An aluminium piston, 27.7 mm across, must be kept off the wall of its 28 mm hard-anodised bore. The piece that does this sits in a groove of the piston, 26.4 mm across at the bottom and 1.3 mm wide. It has to go on over the undivided rim.

The piston moves 4 mm each way, greased, at 5 to 90 °C. A separate O-ring does the sealing. The piston's rod has only 0.11 mm of clearance all round in its hole and must not touch. 1,500 pieces a year, which does not justify a mould.

The rod's 0.11 mm sets the limit: the piston must be caught well before that. An outside diameter of 27.94 mm leaves 0.03 mm all round in the bore.

Acetal slides well on anodised aluminium and does not score it. It grows more with heat, though. From 20 to 90 °C a closed ring would gain 27.94 × 87 × 10⁻⁶ × 70 = 0.17 mm on the bore and jam. I therefore slit it. The 1.2 mm gap takes up the growth, about 0.5 mm round the ring, and also lets the ring spring open over the piston's rim. Air can pass the slit, which does no harm as the O-ring seals.

The ring is 1.2 mm wide, 0.1 mm less than its groove. It is turned inside and out in one chucking from tube, so its wall is even, then parted off and slit.

The part in CadQuery (millimetres):

```python
"""Guide ring."""

import cadquery as cq

BORE_D = 28
RING_BORE = 26.4
RING_W = 1.2
RING_PLAY = 0.06
RING_GAP = 1.2

ring = (
    cq.Workplane("XY")
    .circle((BORE_D - RING_PLAY) / 2)
    .circle(RING_BORE / 2)
    .extrude(RING_W)
)
gap = cq.Workplane("XY").box(BORE_D, RING_GAP, RING_W, centered=(False, True, False))

result = ring.cut(gap)
```
